Along each side of a transport cart, a low rail holds two wheels and carries an upright at its middle. Heights are from the floor with the cart parked; lengths are from the cart's middle.

The wheels are 203 mm in diameter and 40 wide, with axles at ±293 and 101.5 up. Each turns on a sleeve 43.9 mm long that an M8 bolt clamps from both sides. The aluminium upright, 50 x 190 in section, ends 241.5 up, centred on the rail.

A robot drives between the rails: stay within 35 mm of the rail's centreline on the inner side. People push the cart by hand, and feet come near the wheels. A badly placed load puts 760 N on one wheel. 100 rails a year.

A box section can be rail and wheel fork at once, and it covers the wheels' upper halves. The sleeve sets its inside width at 44 mm. With 3 mm walls the rail is 50 wide, the same as the upright that is welded on top, and the bolts clamp the sleeves between its walls.

The section is 150 high, in 6063, and sawn to 820 mm. Its underside is 91.5 mm above the floor, and 35 mm stay free above each wheel. Slots of 44 x 208 in the lower wall let the wheels through with 2.5 mm at each end. The 9 mm axle holes lie 10 mm above the underside and are drilled through both walls in line.

Strength is no concern: 760 N at 198 mm from the upright gives 151 N m, under 4 MPa. On the bolt, each wall sees 380 / (8 x 3) = 16 MPa. The edges of slots and ends are broken for hands.

The rail alone doesn't keep feet out: a shoe fits under it, 91.5 mm above the floor, and reaches the wheel. So each wheel gets a sheet guard, screwed to the outer wall and bent round the rail's end, that reaches down to 20 mm above the floor, 71.5 mm lower than the rail. Under the rail it is also bent in on the wheel's other side, or the wheel would roll onto a shoe put between the two wheels. For the guard the outer wall has two 7 mm holes at each wheel, 80 mm to either side of the axle, which take M5 rivet nuts. They lie 130 mm above the underside: the wheel's top is at 111.5 mm, and beside the wheel only 2 mm are free for a screw's end. Turned end for end, the same rail serves the cart's other side.

The guard is a piece of its own, and its designer is asked for 2 mm sheet steel, 230 mm long on the outer wall and 212 high, with a 16 mm hole round the axle bolt's head. The flap under the rail is 70 mm high and as wide as the rail, and stands about 10 mm clear of the wheel. Until it is fitted, a shoe still reaches the wheel.

The part in FreeCAD (millimetres):

```python
"""Cart rail. The origin is its centre; x runs across it, y along it and z up.

CART_RAIL_Z and CART_AXLE_Z are heights with the cart lifted, 26.5 more than when it is parked.
"""

import FreeCAD as App
import Part
from FreeCAD import Vector

SIDES = (1, -1)  # right and left, or front and rear
CLEAR = {3: 3.4, 4: 4.5, 5: 5.5, 6: 6.6, 8: 9, 10: 11}  # clearance holes, ISO 273
CART_T = 3
CART_RAIL = (50, 820, 150)
CART_RAIL_Z = 118
CART_WHEEL_Y = 293
CART_AXLE_Z = 128
CART_SLOT = (44, 208, 6)
CART_GUARD_HOLES = (80, 130, 7)  # distance from the axle, height above the underside, and diameter for M5 rivet nuts


def bore(d, x0, x1, points):
    """Cylinders along x, from x0 to x1, at points (y, z)."""
    return [Part.makeCylinder(d / 2, x1 - x0, Vector(x0, y, z), Vector(1, 0, 0)) for y, z in points]


def slab(w, length, h, r, centre, axis):
    """Box about its centre, with the edges along an axis rounded."""
    box = Part.makeBox(w, length, h, centre - Vector(w / 2, length / 2, h / 2))
    edges = [e for e in box.Edges if abs(e.tangentAt(e.FirstParameter).dot(axis)) > 0.99]
    return box.makeFillet(r, edges)


def box_tube(w, h, wall, length):
    outer = slab(w, length, h, wall, Vector(0, 0, 0), Vector(0, 1, 0))
    inner = Part.makeBox(w - 2 * wall, length, h - 2 * wall, Vector(wall - w / 2, -length / 2, wall - h / 2))
    return outer.cut(inner)


w, length, high = CART_RAIL
rail = box_tube(w, high, CART_T, length)

slot_w, slot_length, slot_r = CART_SLOT
for s in SIDES:
    centre = Vector(0, s * CART_WHEEL_Y, (CART_T - high) / 2)
    rail = rail.cut(slab(slot_w, slot_length, CART_T, slot_r, centre, Vector(0, 0, 1)))

holes = bore(CLEAR[8], -w, w, [(s * CART_WHEEL_Y, CART_AXLE_Z - CART_RAIL_Z - high / 2) for s in SIDES])
along, up, hole = CART_GUARD_HOLES  # in the outer wall of the right rail; turned round, it is the left one
holes += bore(hole, w / 2 - CART_T, w / 2, [(s * CART_WHEEL_Y + v * along, up - high / 2) for s in SIDES for v in SIDES])
for cylinder in holes:
    rail = rail.cut(cylinder)

result = rail.removeSplitter()
Part.show(result)
```
